This part carries a drill chuck in a drilling machine's spindle. Positions are from the socket's gauge plane, positive towards the chuck.

- Spindle socket: 31.267 mm diameter at 0, its mouth, narrowing 1 in 19.254 inward. Its round bore reaches at least −107 mm, followed by a cross slot 12.2 mm wide.
- In the slot: at most 11.9 mm thick and 24.5 mm across, ending by −117.5 mm before the joint is driven home. An 8.3 degree drift strikes this end.
- Chuck bore: 20.599 mm at +12.5 mm, narrowing to 18.951 mm over 30.956 mm.
- Forked wedges push the chuck off and need a 5 to 7 mm gap behind it.
- Loads: 5 kN thrust, 30 N m, and 12 kN when seating. If the socket slips, the slot must take the torque.
- Seats run true within 0.015 mm and resist scoring through repeated hammered removal.
- 4,000 a year, without dedicated dies.

Hammer blows at one end and scoring on both seats call for a tough core under a hard skin, so I choose case-hardening steel 16MnCr5. It is turned from bar, which needs no dies.

Both cones are ground on the same two centre holes to keep them true. A 20 mm neck lets the wheel run out beside the nose. At 30 N m it sees 16 × 30,000 ÷ (π × 20³) = 19 MPa in shear.

The shoulder sits at +6.5 mm, clear of the socket, and leaves a 6 mm wedge gap.

The tang is turned to 24 mm, then milled to 11.8 mm thick, which leaves 0.4 mm play in the slot. Its flats end in 8 mm radii to avoid a notch and stop short of the ground cone. The tip slopes 8.3 degrees to match the drift, with a 10 mm flat land round the centre hole as a length stop for turning.

The model, in FreeCAD:

```python
"""Arbor."""

import FreeCAD as App
import Part
from FreeCAD import Vector
from math import radians, sin, tan

LENGTH = 161  # along X, from the tang's tip
CHAMFER = 0.8
RAMP_ANGLE = 30  # where each cone rises from the smaller diameter before it
MORSE_D = 31.267
MORSE_TAPER = 1 / 19.254
GAUGE_X = 117.5
CONE_X = 24
SHOULDER_X = 124
TANG_D = 24
TANG_THICK = 11.8  # 11.9 h13, with room to grow in the quench
TANG_LENGTH = 23
RUN_OUT_R = 8
TIP_R = 2.5
TIP_ANGLE = 8.3  # the slope of the ejecting drift
TIP_LAND_D = 10  # flat round the centre hole
NOSE_LARGE_D = 20.599
NOSE_SMALL_D = 18.951
NOSE_SEAT = 30.956
NECK_D = 20
NECK_WIDTH = 3
NECK_R = 1.2
PILOT_D = 3.2
PILOT_DEPTH = 6
PILOT_POINT = 118
CENTRE_D = 6.7
CENTRE_ANGLE = 60


def morse_r(x):
    return (MORSE_D - (GAUGE_X - x) * MORSE_TAPER) / 2


def nose_r(x):
    return (NOSE_SMALL_D + (LENGTH - x) * (NOSE_LARGE_D - NOSE_SMALL_D) / NOSE_SEAT) / 2


def cone_height(d, angle):
    return d / 2 / tan(radians(angle / 2))


def toward(start, target, distance):
    return start + (target - start).normalize() * distance


def corner_arc(before, corner, after, radius):
    u = (before - corner).normalize()
    v = (after - corner).normalize()
    half = u.getAngle(v) / 2
    setback = radius / tan(half)
    middle = corner + (u + v).normalize() * (radius / sin(half) - radius)
    return Part.Arc(corner + u * setback, middle, corner + v * setback)


NOSE_X = SHOULDER_X + NECK_WIDTH
RAMP = tan(radians(RAMP_ANGLE))
TANG_RAMP_X = CONE_X - (morse_r(CONE_X) - TANG_D / 2) / RAMP
NECK_RAMP_X = NOSE_X - (nose_r(NOSE_X) - NECK_D / 2) / RAMP
PILOT_TIP = PILOT_DEPTH + cone_height(PILOT_D, PILOT_POINT)
SEAT_DEPTH = cone_height(CENTRE_D - PILOT_D, CENTRE_ANGLE)

land = Vector(0, 0, TIP_LAND_D / 2)
tip = Vector((TANG_D - TIP_LAND_D) / 2 * tan(radians(TIP_ANGLE)), 0, TANG_D / 2)
tang_ramp = Vector(TANG_RAMP_X, 0, TANG_D / 2)
cone = Vector(CONE_X, 0, morse_r(CONE_X))
rim = Vector(SHOULDER_X, 0, morse_r(SHOULDER_X))
root = Vector(SHOULDER_X, 0, NECK_D / 2)
neck_ramp = Vector(NECK_RAMP_X, 0, NECK_D / 2)
nose = Vector(NOSE_X, 0, nose_r(NOSE_X))
end = Vector(LENGTH, 0, nose_r(LENGTH))
end_centre = Vector(LENGTH, 0, 0)

# Turned body: tang, Morse cone, shoulder, neck and nose
tip_arc = corner_arc(land, tip, tang_ramp, TIP_R)
root_arc = corner_arc(rim, root, neck_ramp, NECK_R)
shank = Part.makePolygon([
    tip_arc.EndPoint, tang_ramp, cone,
    toward(rim, cone, CHAMFER), toward(rim, root, CHAMFER), root_arc.StartPoint,
])
rest = Part.makePolygon([
    root_arc.EndPoint, neck_ramp, nose,
    toward(end, nose, CHAMFER), toward(end, end_centre, CHAMFER), end_centre,
    Vector(0, 0, 0), land, tip_arc.StartPoint,
])
profile = Part.Wire([tip_arc.toShape()] + shank.Edges + [root_arc.toShape()] + rest.Edges)
arbor = Part.Face(profile).revolve(Vector(0, 0, 0), Vector(1, 0, 0), 360)

# The tang's two flats, each running out in a radius
flat = Part.makeBox(2 * TANG_LENGTH, MORSE_D, MORSE_D,
                    Vector(-TANG_LENGTH, -MORSE_D / 2, TANG_THICK / 2))
run_out = Vector(TANG_LENGTH, 0, TANG_THICK / 2)
flat = flat.makeFillet(RUN_OUT_R, [e for e in flat.Edges if e.CenterOfMass.distanceToPoint(run_out) < 1e-4])
arbor = arbor.cut(flat)
arbor = arbor.cut(flat.mirror(Vector(0, 0, 0), Vector(0, 0, 1)))

# Centre holes, on which both cones are ground
profile = Part.makePolygon([
    Vector(0, 0, 0),
    Vector(0, 0, CENTRE_D / 2),
    Vector(SEAT_DEPTH, 0, PILOT_D / 2),
    Vector(PILOT_DEPTH, 0, PILOT_D / 2),
    Vector(PILOT_TIP, 0, 0),
    Vector(0, 0, 0),
])
centre = Part.Face(profile).revolve(Vector(0, 0, 0), Vector(1, 0, 0), 360)
arbor = arbor.cut(centre)
arbor = arbor.cut(centre.mirror(Vector(LENGTH / 2, 0, 0), Vector(1, 0, 0)))

result = arbor
Part.show(result)
```
